Design the left armrest of a folding chair, left as seen from the front, so under the sitter's right arm; 2,000 a year. It runs level from a back post to a front spindle. Take as datum the point on the post's front face, at the armrest's mid-thickness.

The post leans back 10°. It is 40 mm wide, and its mortise at the datum is 24 mm wide, 10 high and 21 deep, square to the leaning face. The spindle is a 21.9 mm round that comes up from below, leaning forward 7°. Its axis is 344 mm ahead of the datum at 11 mm below it, and it ends 14 mm further along. Both sit on the same front-to-back line.

A rising sitter presses down with 500 N, at worst midway. On the sitter's side nothing may stand further in than the post, 20 mm from the line; on the other side there are 70 mm. Bare forearms rest on it; dry use.

Forearms want width, but the sitter's side is limited. So the inner edge runs straight, 18 mm from the line, and the armrest widens outward only: from 36 mm at the post to 52 mm over a gentle curve.

It is ash, 22 mm thick, with the grain lengthwise. Midway between post and spindle, 500 N gives 500 × 344/4 = 43 N·m, which is about 10 MPa in the 52 × 22 mm section. The thickness also takes the 14 mm spindle socket and leaves almost 7 mm of wood above it.

At the rear a 20 mm tenon follows the post's 10° tilt, and the shoulder round it is cut to the same angle. The front runs some 50 mm past the spindle and ends in an 18 mm radius on top. The long edges are rounded 2 mm, after the nose is cut, so that the rounding runs on down the nose's sides and round its front corners. Cut afterwards, the nose radius would take this rounding away and leave the nose's side edges sharp, where bare skin rests. It is routed from planed board, then stained and lacquered with tenon and socket masked.

CAD program (CadQuery, mm):

```python
"""Left armrest."""

from math import cos, radians, tan
import cadquery as cq

EASE = 2
GLUE = 0.1
POST_Y = 157
RAKE = 10
POST_T = 30
SPINDLE_Y, SPINDLE_RAKE, SPINDLE_D, SPINDLE_IN = -157, 7, 22, 14
ARM_RISE, ARM_T, ARM_W, ARM_REAR_W = 155, 22, 52, 36  # rise: the armrest's middle over the top of the rail in which post and spindle stand
ARM_NOSE_Y, ARM_NECK, ARM_FLARE, ARM_KINK_R, NOSE_R = -226, 15, 105, 40, 18
ARM_TENON = (20, 24, 10)


def cosd(angle): return cos(radians(angle))


def tand(angle): return tan(radians(angle))


ARM_REAR = POST_Y + ARM_RISE * tand(RAKE) - POST_T / 2 / cosd(RAKE)
ARM_L = ARM_REAR - ARM_NOSE_Y
SPINDLE_L = (ARM_RISE - ARM_T / 2) / cosd(SPINDLE_RAKE) + SPINDLE_IN
RAKED = cq.Location((0, 0, 0), (0, 1, 0), RAKE)
SPINDLE = cq.Location((0, SPINDLE_Y, 0), (1, 0, 0), SPINDLE_RAKE)
ARMREST = cq.Location((0, ARM_REAR, ARM_RISE), (0, 0, 1), 90)


def rounded(corners):
    """A face from corners (x, y, radius)."""
    points = [c[:2] for c in corners]
    face = cq.Sketch().polygon(points + points[:1])
    for x, y, radius in corners:
        if radius:
            face.reset().vertices(cq.selectors.NearestToPointSelector((x, y, 0))).fillet(radius)
    return face.reset()


ARM_SOCKET = ARMREST.inverse * SPINDLE * cq.Location((0, 0, SPINDLE_L), (1, 0, 0), 180)  # its floor


def arm_outline(side):
    """An armrest from above, x toward the post, with the wood for the tenon; it widens outward."""
    inner, outer, rear = side * ARM_REAR_W / 2, side * (ARM_REAR_W / 2 - ARM_W), ARM_TENON[0] + 2 * EASE
    corners = [(-ARM_L, outer, 0), (-ARM_FLARE, outer, ARM_KINK_R), (-ARM_NECK, -inner, ARM_KINK_R), (rear, -inner, 0), (rear, inner, 0), (-ARM_L, inner, 0)]
    return corners[::side]


side = -1

length, width, thickness = ARM_TENON
half, bevel = ARM_T / 2 + 1, (ARM_T / 2 + 1) * tand(RAKE)

profile = (
    cq.Workplane("XZ")
    .placeSketch(rounded([(-ARM_L, -half, 0), (-bevel, -half, 0), (ARM_T / 2 * tand(RAKE), ARM_T / 2, 0), (-ARM_L, ARM_T / 2, NOSE_R)]))
    .extrude(ARM_W, both=True)
)
tenon = cq.Workplane(cq.Plane(RAKED)).box(length, width - GLUE, thickness - GLUE, centered=(False, True, True))
socket = cq.Workplane(cq.Plane(ARM_SOCKET)).circle(SPINDLE_D / 2).extrude(ARM_T)

result = (
    cq.Workplane("XY")
    .placeSketch(rounded(arm_outline(side)))
    .extrude(ARM_T / 2, both=True)
    .intersect(profile)
    .edges("|X or (<X and <Z)").fillet(EASE)  # after the nose is cut: the rounding follows the long edges down its sides
    .union(tenon)
    .cut(socket)
)
```
